- One of two walls of a small walking toy. It carries three shafts, locks three cross plates, and is also two of the toy's four standing legs.
- Datum: drive shaft axis, 37.5 mm above the floor. Sizes are (back, up).
- Shafts, 2 mm: drive (0, 0), front (−21, −19.5), rear (45.5, −15.5). They turn at up to 230 rpm. The drive shaft carries a gear whose mesh must stay close.
- Cross-plate tabs are set along and square to a direction that falls 26° to the rear. Two are 2.5 thick and 11 high, centred at (19.2, 4.5) and (43.9, −7.5). One is 13 long and 2.5 thick, centred at (38.3, 7.8). The 11 mm direction sets the gear mesh.
- Tabs are held by 2.3 mm screws with 5.4 mm washer heads.
- The walls stand 32 mm apart inside; cranks turn from 2.8 mm outside the inner face.
- Feet: at least 25 mm ahead of the datum and 50 mm behind. Load about 1.2 N in all.
- Indoors; 100,000 a year; low cost.

Bearings, slots and legs all lie in one plane, so a single flat plate can do everything. I laser-cut it from 2.5 mm plywood, which leaves 0.3 mm to the cranks and needs no die.

The shafts run in the wood itself: the load is near 1 N and the speed low, and bushes would cost more. The drive hole is 2.2 mm to hold the mesh; the other two are 2.3 for easy running.

Slots are 0.2 mm wider than the tabs are thick. The two 11 mm slots have no play along their length, because that direction sets the gear centres. The deck's slot has 0.2 mm both ways. The washer heads still bear on wood on both sides of each 2.7 mm slot.

The feet are rounded to 4 mm and centred 33.3 mm ahead and 63 behind. An 8 mm radius eases the inner corner under the drive shaft. The narrowest bridge, between the rear slot and the rear shaft hole, is 2.6 mm.

The part in CadQuery (millimetres):

```python
"""Side plate."""

from math import cos, radians, sin
import cadquery as cq

PLY = 2.5
TILT = 26  # the deck rises toward the front
SHAFT_HEIGHT = 37.5
SHAFTS = {"drive": (0, 0), "front": (-21, -19.5), "rear": (45.5, -15.5)}  # (back, up) from the drive shaft; both walls and the two moving leg plates on the cranks share this triangle
RUN_HOLE, DRIVE_HOLE = 2.3, 2.2  # the drive shaft runs closer in the side plates, to hold the mesh
LEG_SLOPE = 45
FRONT_EDGE_Z, CROTCH_SLOPE = 9.5, 42.5  # the front leg's edge above the drive shaft, and the slope of its other edge
FRONT_FOOT_Y, REAR_FOOT_Y, FOOT_R = -33.3, 63, 4
TOE_SLOPE, TOE_R = -38, 3.5
TOP, BELLY = 28.5, -1.5  # deck
BACK_KNEE, BACK_SLOPE = (60, 7.5), 50  # deck
HIND_TOP_SLOPE, HIND_UNDER_SLOPE = -47, -35
SHOULDER_R, CROTCH_R, BLEND_R, KNEE_R = 5, 8, 40, 2
MODULE = 0.5
TEETH = 40
WORM_D = 6
MOTOR_UP = MODULE * TEETH / 2 + WORM_D / 2 - MODULE  # pitch circles touch; running play opens the mesh by 0.17, which leaves a contact ratio of 1.5
CAN_LENGTH = 20
CAP_LENGTH = 5
MOTOR_LENGTH = CAN_LENGTH + CAP_LENGTH
BULKHEAD_HEIGHT, BULKHEAD_TAB = 20, 11
FRONT_BULKHEAD = 14
MOTOR_FACE = FRONT_BULKHEAD + PLY
REAR_BULKHEAD = MOTOR_FACE + MOTOR_LENGTH
DECK_UNDER = MOTOR_UP + BULKHEAD_HEIGHT / 2
DECK_TAB_AT, DECK_TAB = 31, 13
SLOT_PLAY = 0.2  # but none along the bulkheads' slots, whose slit tabs set the worm's height


def polar(length, angle):
    return cq.Vector(length * cos(radians(angle)), length * sin(radians(angle)), 0)


def from_deck(back, up):
    """Floor sizes of a point that is given along the deck."""
    return polar(back, -TILT) + polar(up, 90 - TILT)


def rounded_plate(edges):
    """A plate from its straight edges in turn: (a point on the edge, its slope, the radius to the next edge)."""
    corners = []
    for (p, a, radius), (q, b, _) in zip(edges, edges[1:] + edges[:1]):
        along = (cq.Vector(q) - cq.Vector(p)).cross(polar(1, b)).z / sin(radians(b - a))
        corners.append((cq.Vector(p) + polar(along, a), radius))
    body = cq.Workplane("XY").polyline([(point.x, point.y) for point, _ in corners]).close().extrude(PLY)
    for point, radius in corners:
        body = body.edges(cq.selectors.NearestToPointSelector((point.x, point.y, PLY / 2))).fillet(radius)
    return body


front_foot, rear_foot = (cq.Vector(y, FOOT_R - SHAFT_HEIGHT, 0) for y in (FRONT_FOOT_Y, REAR_FOOT_Y))
knee = from_deck(*BACK_KNEE)
plate = rounded_plate([
    ((0, FRONT_EDGE_Z), LEG_SLOPE, TOE_R),
    (front_foot + polar(FOOT_R, TOE_SLOPE - 90), TOE_SLOPE, FOOT_R),
    (front_foot + polar(FOOT_R, CROTCH_SLOPE - 90), CROTCH_SLOPE, CROTCH_R),
    (from_deck(0, BELLY), -TILT, BLEND_R),
    (rear_foot + polar(FOOT_R, HIND_UNDER_SLOPE - 90), HIND_UNDER_SLOPE, FOOT_R),
    (rear_foot + polar(FOOT_R, HIND_TOP_SLOPE), HIND_TOP_SLOPE + 90, TOE_R),
    (knee, HIND_TOP_SLOPE, KNEE_R),
    (knee, -BACK_SLOPE - TILT, SHOULDER_R),
    (from_deck(0, TOP), -TILT, SHOULDER_R),
])

drive_hole = cq.Workplane("XY").pushPoints([SHAFTS["drive"]]).circle(DRIVE_HOLE / 2).extrude(PLY)
run_holes = cq.Workplane("XY").pushPoints([SHAFTS["front"], SHAFTS["rear"]]).circle(RUN_HOLE / 2).extrude(PLY)

deck = cq.Plane(origin=(0, 0, 0), xDir=polar(1, -TILT), normal=(0, 0, 1))
bulkhead_slots = (
    cq.Workplane(deck)
    .pushPoints([(at + PLY / 2, MOTOR_UP) for at in (FRONT_BULKHEAD, REAR_BULKHEAD)])
    .rect(PLY + SLOT_PLAY, BULKHEAD_TAB)
    .extrude(PLY)
)
deck_slot = (
    cq.Workplane(deck)
    .center(DECK_TAB_AT, DECK_UNDER + PLY / 2)
    .rect(DECK_TAB + SLOT_PLAY, PLY + SLOT_PLAY)
    .extrude(PLY)
)

result = plate.cut(drive_hole).cut(run_holes).cut(bulkhead_slots).cut(deck_slot)
```
